Front half of a toy robot's left forearm, with a motor-driven claw below. Datum: wrist centre in the joint plane; x outward, y up, z forward.

- Rear half: 2.3 mm screws arrive from behind at (−20.5, 27), (13, 54), (−10.3, 50.5) and (11.3, 5.4). The last also clamps the claw's stem, a 5 mm wide channel whose floor ends at z 1.1.
- Upper arm: an upright 28 mm tube at x −10.3, ending at y 44, with an 8 mm cross hole at y 50.5. Above y 60.3 it bends inward, on a radius of 32.5 mm to its middle, and leaves the forearm in that bend. It must neither turn nor pull out.
- Wrist axis: leans 8.5° outward going up. A 35 mm spigot enters by 2.2 mm.
- On that axis, 35.4 up and 0.9 outward, a 3 mm motor shaft points forward to z 12. Its cam ends at z 9.3. Side load is up to 17 N.
- Push rod and tappet, 5 and 13 mm wide, slide in open forks 10.3, 17.6 and 25 up, with front faces at z 5.6. A 9 mm spring lies in the tappet.
- Falls from 0.85 m. 60,000 a year.

This half closes over a mechanism that lies in the rear one, so everything inside it points straight back and leaves the mould in one direction. It is moulded in ABS with a 2 mm wall, for the falls. Where the hollow meets its end walls, and under the armour panel's edge, the inside corners have a 0.7 mm radius: sharp ones could start a crack in a fall. Its rim is rebated for the rear half's tongue.

Four bosses take the screws. Their pilot holes run down toward the wall, so no sink shows outside. The boss at (−10.3, 50.5) has fins and passes through the upper arm's cross hole, which stops the arm turning or pulling out. A rib with a round cut-out carries the tube beside it.

A 3.15 mm bore with a flared mouth catches the motor shaft's end, so the cam's side load doesn't hang on the motor alone. Three thin keepers end 0.1 mm over rod and tappet and close their forks. Two are notched for the spring.

Outside, an armour panel stands 1.7 mm proud with a bevelled edge. The hollow and the rim's rebate follow it 1.7 mm outward. A solid panel would make the wall there 3.7 mm thick: it would show sinks and take over three times as long to cool as 2 mm. The motor shaft's bore and the pilot hole at (13, 54) deepen with the hollow, or the panel would still sink over their bosses. The rear half's designer is asked to step that half's tongue and hollow 1.7 mm outward too, from about y 12 to y 66: a tongue that ran straight on would miss the rebate there.

CAD program (build123d, mm):

```python
"""Claw forearm front."""

import math
from bisect import bisect
from copy import deepcopy
from functools import cache
from itertools import accumulate, product as pairs
from build123d import *

SHOULDER_X, SHOULDER_Z = 52.6, 257
WRIST_AT, WRIST_TILT = (125.8, 0, 165), 8.5
CLAW_OPEN = 30
WALL = 2
RIB = 1.2
DRAFT = 1
CORE_DRAFT = 0.7
LEAST_DRAFT = 0.55
COVE = 0.7  # radius of the hollow's inside corners
LIP = 1.2
LIP_THICK = 0.98
LIP_PLAY = 0.08
PLAY = 0.15
BASE = -1.6  # a half body runs this far past its parting, for the lip
SCREW = 2.3
SCREW_LONG = 8
PILOT, SCREW_HOLE, BOSS, WELL, WELL_FLOOR = 0.8 * SCREW, 2.6, 4.6, 5, 1.2
PILOT_DEEP = SCREW_LONG - WELL_FLOOR + 0.8
CORED_DEEP = 20
CROSS_SEAT = 7
LIMIT_BODY = (6.4, 4.8)
BEND_AT, BEND_R, BEND_ANGLE, ARM_TUBE = (30.4, -31.7), 32.5, 61.5, 28
ARM_END = -48
CROSS_FROM_END = 6.5
CLAW_ARM_ROWS = [(-7, -18.5, 21.2, 21.5, 2.2), (3, -21.7, 22.4, 22.5, 2.2), (22, -27.4, 25.4, 26.5, 2.2), (39, -28.8, 25.6, 27, 2.2), (52, -28, 22.8, 26, 2.2), (67, -27.5, 14.6, 23, 2.2), (88, -31, 0.5, 17, 2.2)]
CLAW_ARM = [(-36, 36 * math.tan(math.radians(WRIST_TILT))), (36, -36 * math.tan(math.radians(WRIST_TILT))), (36, 86), (3.7, 86), (-36, 43.5)]
ARMOUR = [(6.9, 12.4), (34, 11), (34, 74.5), (0.6, 60), (1, 51.4), (-13.6, 46.6, 1), (-12, 33.5, 16), (1, 22, 25)]
ARMOUR_ROOM = [(6.9, 12.4, 4), (34, 11), (34, 74.5), (0.6, 60, 4), (1, 51.4, 1), (-13.6, 46.6, 4), (-12, 33.5, 16), (1, 22, 25)]  # the same for the hollow, with rounder corners for its cove
ARMOUR_HIGH = 1.7
CLAW_ARM_SCREWS = [(-20.5, 27, 5), (13, 54, 8)]
WRIST_SPIGOT = 35
PALM_Z = (-1.1, 2.4, 9.5)
ROD_Z = (2.6, 5.6)
HORN = 8
ROD_X = 0.9
ROD_WIDE = 5
TAPPET_WIDE = 13
TAPPET_Y = (15.3, 29.1, 32.5)
RELIEF_SPRING = 9
ROD_GUIDES = [(10.3, ROD_WIDE), (17.6, TAPPET_WIDE), (25, TAPPET_WIDE)]  # place, and the width of what runs in it
ECCENTRIC, THROW = 10, HORN * math.sin(math.radians(CLAW_OPEN / 2))
CLAW_MOTOR_AT = (ROD_X, TAPPET_Y[2] + ECCENTRIC / 2 - THROW, 2)
CLAW_SWITCH_AT, CLAW_SWITCH_TURN = (-9.7, 32.3, 6), 220
PALM_SCREW = (10.4, 7)
GEAR_MOTOR = (12, 10, 24)
GEAR_MOTOR_SHAFT = (3, 2.5, 10)
GEAR_MOTOR_TAGS = (4, 1.8)
ALONG_X = Plane((0, 0, 0), x_dir=(0, 0, -1), z_dir=(1, 0, 0))
ALONG_Y = Plane((0, 0, 0), x_dir=(0, 0, -1), z_dir=(0, 1, 0))


def tan(degrees):
    return math.tan(math.radians(degrees))


def polar(r, degrees, at=(0, 0)):
    return at[0] + r * math.cos(math.radians(degrees)), at[1] + r * math.sin(math.radians(degrees))


def flipped(corners):
    return [(-c[0], *c[1:]) for c in reversed(corners)]


def both(corners):
    """A symmetric outline from its right half."""
    return corners + flipped(corners)


def moved(corners, x=0.0, y=0.0, turn=0.0):
    return [(*polar(math.hypot(*c[:2]), math.degrees(math.atan2(c[1], c[0])) + turn, (x, y)), *c[2:]) for c in corners]


def oblong(wide, high, r=0.0, x=0.0, y=0.0):
    return [(x + i * wide / 2, y + k * high / 2, r) for i, k in ((1, -1), (1, 1), (-1, 1), (-1, -1))]


def outline(corners, inset=0.0, z=0.0):
    """The closed wire through rounded corners, set in by inset. Radii that don't fit their sides shrink."""
    if sum(a[0] * b[1] - b[0] * a[1] for a, b in zip(corners, corners[1:] + corners[:1])) < 0:
        corners = corners[::-1]
    count, points = len(corners), [Vector(c[0], c[1], z) for c in corners]
    sides = [points[(k + 1) % count] - points[k] for k in range(count)]
    ways = [side.normalized() for side in sides]
    turns = [math.atan2(ways[k - 1].cross(ways[k]).Z, ways[k - 1].dot(ways[k])) for k in range(count)]
    radii = [c[2] if len(c) > 2 else 0 for c in corners]
    legs = [r * abs(math.tan(t / 2)) for r, t in zip(radii, turns)]
    fits = [min(1, 0.97 * sides[k].length / (legs[k] + legs[(k + 1) % count] + 1e-9)) for k in range(count)]
    stops = []
    for k, (a, b, turn) in enumerate(zip(ways[-1:] + ways, ways, turns)):
        corner = points[k] + Vector(0, 0, 1).cross(a + b) * (inset / (1 + a.dot(b)))
        r = max(radii[k] * min(fits[k - 1], fits[k]) - inset * math.copysign(1, turn), 0.15)
        leg = r * abs(math.tan(turn / 2))
        stops.append((corner - a * leg, corner + (b - a).normalized() * r * (1 / math.cos(turn / 2) - 1), corner + b * leg) if radii[k] else (corner,))
    edges = []
    for here, there in zip(stops, stops[1:] + stops[:1]):
        if len(here) > 1:
            edges.append(Edge.make_three_point_arc(*here))
        edges.append(Edge.make_line(here[-1], there[0]))
    return Wire(edges)


def slab(corners, z0, z1, inset=0.0, draft=DRAFT, true=None):
    """An outline drawn from z0 to z1, narrowing toward z1 by the draft; its size is true at z0, or at true."""
    if not draft:
        return Solid.extrude(Face(outline(corners, inset, z0)), (0, 0, z1 - z0))
    inset -= abs((z0 if true is None else true) - z0) * tan(draft)
    return Solid.make_loft([outline(corners, inset, z0), outline(corners, inset + abs(z1 - z0) * tan(draft), z1)], True)


def post(d, z0, z1, at=(0, 0), draft=0.0):
    """A round of diameter d at z0, narrowing toward z1 by the draft."""
    foot, high = Plane((at[0], at[1], z0), x_dir=(0.8, 0.6, 0), z_dir=(0, 0, z1 - z0)), abs(z1 - z0)
    return Solid.make_cone(d / 2, d / 2 - high * tan(draft), high, foot) if draft else Solid.make_cylinder(d / 2, high, foot)


def box(x0, x1, y0, y1, z0, z1):
    return Solid.make_box(abs(x1 - x0), abs(y1 - y0), abs(z1 - z0), Plane((min(x0, x1), min(y0, y1), min(z0, z1))))


def united(*solids):
    return solids[0].fuse(*solids[1:])


def common(a, b):
    return Compound(a.intersect(b).solids())


def trimmed(body, prism, inset):
    """A part of a half shell's form, trimmed by a prism. In the hollow the edges of the trim are coved."""
    left = common(body, prism).solid()
    if inset < WALL:
        return left
    on = lambda solid, at: solid.solid().shell().distance_to(at) < 0.01
    return left.fillet(COVE, [edge for edge in left.edges() if (at := edge @ 0.5).Z > BASE + 0.1 and on(prism, at) and on(body, at)])


def half_section(y, x0, x1, high, full, lean):
    """Half a superellipse across Y, closed along its base; it leans in from the parting by the draft."""
    middle, half, high = (x0 + x1) / 2, (x1 - x0) / 2, high - BASE
    lean = min(lean * high, 0.5 * half)
    angles = [k * math.pi / 200 for k in range(201)]
    rise = [math.sin(t) ** (2 / full) if 0 < k < 200 else 0 for k, t in enumerate(angles)]
    fine = [(middle + (half - lean * r) * math.copysign(abs(math.cos(t)) ** (2 / full), math.cos(t)), y, BASE + high * r) for t, r in zip(angles, rise)]
    points, long = spaced(fine, 15)
    ways = [Vector(-lean, 0, way * high).normalized() * (long / 14) for way in (1, -1)]
    return Wire([Edge.make_spline(points, ways, parameters=list(range(15)), scale=False), Edge.make_line(points[-1], points[0])])


def spaced(fine, count):
    """count points at even steps along a fine chain of points, and its length."""
    run = [0, *accumulate(math.dist(a, b) for a, b in zip(fine, fine[1:]))]
    spots = [(min(bisect(run, s := run[-1] * k / (count - 1)), len(run) - 1) - 1, s) for k in range(count)]
    return [tuple(a + (b - a) * (s - run[i]) / (run[i + 1] - run[i]) for a, b in zip(fine[i], fine[i + 1])) for i, s in spots], run[-1]


def row_at(rows, y):
    """The row at y, on curves that pass through the given rows and never overshoot them."""
    k = min(max(bisect([r[0] for r in rows], y) - 1, 0), len(rows) - 2)
    rates = [[(v - u) / (b[0] - a[0]) for u, v in zip(a, b)] for a, b in zip(rows, rows[1:])]
    slopes = [[2 * p * q / (p + q) if p * q > 0 else 0 for p, q in zip(rates[max(i - 1, 0)], rates[min(i, len(rates) - 1)])] for i in (k, k + 1)]
    h = rows[k + 1][0] - rows[k][0]
    t = (y - rows[k][0]) / h
    s = min(max(t, 0), 1)
    return [(1 + 2 * s) * (1 - s) ** 2 * a + s * (1 - s) ** 2 * h * p + s * s * (3 - 2 * s) * b + s * s * (s - 1) * h * q + (t - s) * h * (p if t < 0 else q)
            for a, b, p, q in zip(rows[k], rows[k + 1], *slopes)]


def hull(rows, inset=0.0, dome=0.0, count=12):
    """The smooth half body through rows, its skin set in by inset; dome closes it above the last row."""
    first, last, fine = rows[0][0], rows[-1][0], []
    for y in (first + (last - first) * k / 120 for k in range(121)):
        near = [(row_at(rows, y + inset * math.sin(t)), inset * math.cos(t)) for t in (math.radians(a) for a in range(-84, 85, 7))]
        tight, wide = (min, max) if inset >= 0 else (max, min)
        fine.append((y, wide(r[1] + w for r, w in near), tight(r[2] - w for r, w in near), tight(r[3] - w for r, w in near), near[12][0][4]))
    y, x0, x1, high, full = fine[-1]
    for t in (math.radians(a) for a in range(2, 85, 2) if dome):
        fine.append((y + (dome - inset) * math.sin(t), x0 * math.cos(t), x1 * math.cos(t), high * math.cos(t), full))
    rows = spaced(fine, count)[0]
    steep = [min(math.hypot(1, max(abs(b[1] - a[1]), abs(b[2] - a[2])) / (b[0] - a[0])), 3) for a, b in zip(rows[:1] + rows, rows[1:] + rows[-1:])]
    return Solid.make_loft([half_section(*row, tan(1.5 * DRAFT) * s) for row, s in zip(rows, steep)])


def stencil(corners, true=25.0, inset=0.0):
    """The prism of a relief, true in size at the height of the skin that it stands on."""
    return slab(corners, BASE - 1, 50, inset, CORE_DRAFT, true)


@cache
def survey(body):
    """A function that gives the height of a half body over a point."""
    points, triangles = deepcopy(body).tessellate(0.002, 0.2)
    cells = {}
    for corners in ([tuple(points[i]) for i in t] for t in triangles):
        spans = [range(int(min(c[i] for c in corners) // 4), int(max(c[i] for c in corners) // 4) + 1) for i in (0, 1)]
        for cell in pairs(*spans):
            cells.setdefault(cell, []).append(corners)

    def height(x, y):
        found = [BASE]
        for a, b, c in cells.get((x // 4, y // 4), []):
            shares = [(p[0] - x) * (q[1] - y) - (q[0] - x) * (p[1] - y) for p, q in ((b, c), (c, a), (a, b))]
            if min(shares) >= 0 and sum(shares) > 1e-9:
                found.append(sum(s * p[2] for s, p in zip(shares, (a, b, c))) / sum(shares))
        return max(found)
    return height


def draped(corners, lower, upper, floor=-12):
    """A prism with a bevel that follows a curved skin. lower, upper: (inset, height over a point) of the bevel's two edges."""
    more = math.copysign(0.45, upper[0] - lower[0])
    levels = [(lower[0] - more, lambda x, y: floor), lower, upper, (upper[0] + 2 * more, lambda x, y: 100)]
    counts, wires = [max(2, round(e.length / 1.3)) for e in outline(corners).edges()], []
    for inset, height in levels:
        runs = [[e @ (k / n) for k in range(n + 1)] for e, n in zip(outline(corners, inset).edges(), counts)]
        wires.append(Wire([Edge.make_spline([(p.X, p.Y, height(round(p.X, 4), round(p.Y, 4))) for p in run], parameters=list(range(len(run)))) for run in runs]))
    return Solid.make_loft(wires, True)


def relief(skin, proud, *outlines, bevel=0.6):
    """Raised panels with bevelled edges: what the outlines cut from a body that stands proud of the skin."""
    low, high = survey(skin), survey(proud)
    prisms = [draped(corners, (-bevel, lambda x, y: low(x, y) - 0.35), (bevel, lambda x, y: high(x, y) + 0.35)) for corners in outlines]
    return [solid for prism in prisms for solid in common(proud, prism).solids()]


def notch(solid):
    """An opening in a rim: the solid's upper half, with straight sides below the parting."""
    top = common(solid, box(-200, 200, -200, 400, 0, 100))
    return united(*top.solids(), *[Solid.extrude(f, (0, 0, -3)) for f in top.faces().filter_by(Plane.XY) if abs(f.center().Z) < 1e-4])


def lengthwise(solid, y=0.0, x=0.0):
    """A round piece laid along X in the parting."""
    return Pos(x, y) * (ALONG_X * solid)


def upright(solid, x=0.0, y=0.0):
    """A round piece laid along Y in the parting."""
    return Pos(x, y) * (ALONG_Y * solid)


def lip_line(tongue):
    return LIP_THICK + LIP_PLAY * tongue


def shell(skin, form, tongue, wall=WALL):
    """A half shell: the skin hollowed to an even wall, with a tongue or a groove along its rim."""
    middle = common(form(lip_line(tongue)), box(-200, 200, -200, 400, 0, 100))
    rims = [f for f in middle.faces().filter_by(Plane.XY) if abs(f.center().Z) < 1e-4]
    below = box(-200, 200, -200, 400, -40, 0)
    with BuildPart() as half:
        add(skin)
        if tongue:
            add(below.cut(*[Solid.extrude(f, (0, 0, -LIP)) for f in rims]), mode=Mode.SUBTRACT)
        else:
            add(below.fuse(*[Solid.extrude(f, (0, 0, LIP + 0.2)) for f in rims]), mode=Mode.SUBTRACT)
        add(form(wall), mode=Mode.SUBTRACT)
    return half.part


def within(form, tongue, features):
    """Bosses and ribs, cut off in the middle of the wall."""
    beyond = box(-200, 200, -200, 400, BASE + 0.1, 100).cut(form(lip_line(tongue)))
    return [solid for f in features for solid in f.cut(beyond).solids()]


def boss(x, y, seat, gap=0.0):
    return post(BOSS, seat + gap, 50, (x, y), -CORE_DRAFT)


def pilot(x, y, seat, gap=0.0, deep=PILOT_DEEP):
    return post(PILOT + 0.08, seat + gap - 0.01, seat + gap + deep, (x, y), LEAST_DRAFT)


def tube(x, y, seat, gap=0.0):
    return post(WELL + 2 * RIB, gap - seat, 50, (x, y), -CORE_DRAFT)


def well(x, y, seat, gap=0.0, draft=CORE_DRAFT):
    """The screw's way in: a well down to a floor."""
    return post(WELL, gap - seat + WELL_FLOOR, 55, (x, y), -draft).fuse(post(SCREW_HOLE, gap - seat - 0.1, gap - seat + 2, (x, y)))


def sunk_pilot(at, face, deep=PILOT_DEEP):
    """A pilot hole that goes down from a face."""
    return post(PILOT + 0.08, face + 0.01, face - deep, at, LEAST_DRAFT)


def fixings(screws, rear):
    return [(tube if rear else boss)(*s) for s in screws]


def fixing_holes(screws, rear, form):
    """Wells in a rear half. In a front half the pilots core their bosses down to the wall, so that no sink shows outside."""
    if rear:
        return [well(*s) for s in screws]
    wall = survey(form(WALL))
    room = [min(wall(*polar(PILOT / 2, a, (x, y))) for a in range(0, 360, 90)) - seat - sum(gap) for x, y, seat, *gap in screws]
    return [pilot(*s, deep=min(max(round(deep - 0.1, 1), PILOT_DEEP), CORED_DEEP)) for s, deep in zip(screws, room)]


def limit_cheeks(x0, x1):
    """Two ribs that clock a leaf switch, whose screw is at the origin."""
    side = LIMIT_BODY[1] / 2 + 0.03
    cheek = [(side, -0.5), (side + RIB, -0.5), (side + RIB, 2.2), (side + 0.3, 2.2), (side, 1.7)]
    return [Plane.YZ * slab(profile, x0, x1, draft=0) for profile in (cheek, flipped(cheek))]


def limit_stand(deep):
    """A pillar that carries a leaf switch at its origin. The cheeks stand on two pairs of ribs."""
    ends, wide = (-0.9, 2.1), LIMIT_BODY[1] + 2 * RIB + 0.06
    ribs = [slab(oblong(1, wide, x=x), 0, -deep, draft=-LEAST_DRAFT) for x in ends]
    return [post(BOSS, 0, -deep, draft=-LEAST_DRAFT), *ribs, *[cheek for x in ends for cheek in limit_cheeks(x - 0.5, x + 0.5)]]


def arm_seat(end, d, rear):
    """What holds an end of the upper arm, whose X points out of the tube: a cradle, and fins on the screw boss that passes through the tube."""
    cradle = slab(oblong(RIB, 90, x=-1), LIP + 0.3, 50, draft=-CORE_DRAFT, true=14).cut(lengthwise(post(d + 2 * PLAY, -5, 5)))
    fins = [common(tube(-CROSS_FROM_END, 0, 0), slab(oblong(*size, x=-CROSS_FROM_END), 8, 50, draft=-CORE_DRAFT, true=14)) for size in ((RIB, 10), (10, RIB))]
    return [end * feature for feature in [cradle] + fins * (not rear)]


def cross_screw(end):
    return (*tuple((end * Pos(-CROSS_FROM_END, 0)).position)[:2], CROSS_SEAT)


def arm_tube(inset, past=0.0):
    r, x = ARM_TUBE / 2 - inset, BEND_AT[0] + BEND_R
    section = Face(Wire([Edge.make_circle(r, Plane((x, BEND_AT[1], 0), x_dir=(0, 0, -1), z_dir=(0, 1, 0)))]))
    return Solid.revolve(section, BEND_ANGLE + 3, Axis((*BEND_AT, 0), (0, 0, 1))).fuse(Solid.extrude(section, (0, ARM_END - BEND_AT[1] - past, 0)))


@cache
def claw_arm_hull(inset):
    return hull(CLAW_ARM_ROWS, inset, count=12)


@cache
def claw_arm_form(inset):
    """Set in, it follows the armour panel outward, so that the wall stays even."""
    form = trimmed(claw_arm_hull(inset), stencil(CLAW_ARM, 0, inset), inset)
    return united(form, trimmed(claw_arm_hull(inset - ARMOUR_HIGH), stencil(ARMOUR_ROOM, inset=inset), inset)) if inset else form


def claw_arm_skin():
    return united(claw_arm_form(0), *relief(claw_arm_hull(0), claw_arm_hull(-ARMOUR_HIGH), ARMOUR, bevel=0.8))


ARM_X = BEND_AT[0] + BEND_R
TUBE_END = Pos(ARM_X, ARM_END) * Rot(0, 0, -90)
WRIST = Rot(0, 0, -WRIST_TILT)
CLAW_ARM_END = Pos(SHOULDER_X - WRIST_AT[0], SHOULDER_Z - WRIST_AT[2]) * TUBE_END
ALL_CLAW_ARM_SCREWS = CLAW_ARM_SCREWS + [cross_screw(CLAW_ARM_END), (*moved([PALM_SCREW], turn=-WRIST_TILT)[0], 0, -PALM_Z[0])]
ROD_MIDDLE = sum(ROD_Z) / 2
CLAW_MOTOR_SEAT, CLAW_SWITCH_SEAT = Pos(CLAW_MOTOR_AT) * Rot(0, 0, 90), Pos(CLAW_SWITCH_AT) * Rot(0, 0, CLAW_SWITCH_TURN)


def claw_arm_openings(more=0.0):
    arm = Pos(SHOULDER_X - WRIST_AT[0], SHOULDER_Z - WRIST_AT[2]) * arm_tube(-PLAY - more, 0.4)
    return [notch(arm), notch(WRIST * upright(post(WRIST_SPIGOT + 2 * PLAY + 2 * more, -2, 3)))]


def rod_guides(rear):
    """Forks in the rear half, in which push rod and tappet lie, and keepers over them in the front half. The tappet's are notched for its spring."""
    guides = []
    for y, wide in ROD_GUIDES:
        if rear:
            side = [(wide / 2 + 0.1, ROD_Z[0] - 0.1), (wide / 2 + 0.15, ROD_Z[1] - 0.6), (wide / 2 + 0.5, ROD_Z[1] + 0.1)]
            guide = slab(oblong(wide + 3, RIB - 0.2, y=y), ROD_Z[1], -40, draft=-CORE_DRAFT).cut(Plane.XZ * slab(both(side), 0, -40, draft=0))
        else:
            guide = slab(oblong(wide, RIB - 0.2, y=y), ROD_Z[1] + 0.1, 40, draft=-CORE_DRAFT)
        guides.append(Pos(ROD_X, 0) * (guide.cut(Pos(0, 0, ROD_MIDDLE) * upright(post(RELIEF_SPRING + 0.6, 0, 40))) if wide > RELIEF_SPRING else guide))
    return guides


def claw_motor_room():
    """A flared pocket for the gear motor, a trough under its end cap for bearing and tags, and a slot for its leads."""
    (wide, high, long), floor = GEAR_MOTOR, -GEAR_MOTOR[2] - GEAR_MOTOR_TAGS[1] - 0.7
    pocket = [slab(oblong(wide + 0.1, high + 0.1), -long - 0.05, 0, 0, -LEAST_DRAFT), slab(oblong(wide + 0.5, high + 0.5), -5.8, -4.9, 0, -25)]
    return [CLAW_MOTOR_SEAT * room for room in (*pocket, slab(oblong(wide - 1, 6), floor, -long, draft=0), slab(oblong(6, 8, y=high / 2 - 1), floor, 0, draft=-CORE_DRAFT))]


ECCENTRIC_Z = (2.8, 5.8, 9.3)
rear = False

wide, high, long = GEAR_MOTOR
if rear:  # a sleeve for the gear motor, and a pillar for the switch
    inside = [CLAW_MOTOR_SEAT * slab(oblong(wide + 3.2, high + 3.2, 1), -5, -40, draft=-LEAST_DRAFT), *[CLAW_SWITCH_SEAT * feature for feature in limit_stand(40)]]
    rooms = claw_motor_room() + [CLAW_SWITCH_SEAT * sunk_pilot((0, 0), 0, CORED_DEEP)]
else:  # a bearing for the motor's shaft
    inside = [post(5.6, ECCENTRIC_Z[2] + 0.3, 40, CLAW_MOTOR_AT, -CORE_DRAFT)]
    rooms = [post(GEAR_MOTOR_SHAFT[0] + 0.15, ECCENTRIC_Z[2], 24 + ARMOUR_HIGH, CLAW_MOTOR_AT, CORE_DRAFT), post(4.4, ECCENTRIC_Z[2], ECCENTRIC_Z[2] + 1.4, CLAW_MOTOR_AT, 35)]
placed = lambda features: [WRIST * (feature.mirror(Plane.XY) if rear else feature) for feature in features]
with BuildPart() as forearm:
    add(shell(claw_arm_skin(), claw_arm_form, rear))
    add(claw_arm_openings(), mode=Mode.SUBTRACT)
    add(within(claw_arm_form, rear, fixings(ALL_CLAW_ARM_SCREWS, rear) + arm_seat(CLAW_ARM_END, ARM_TUBE, rear) + placed(inside + rod_guides(rear))))
    add(fixing_holes(ALL_CLAW_ARM_SCREWS, rear, claw_arm_form) + placed(rooms), mode=Mode.SUBTRACT)

result = forearm.part
```
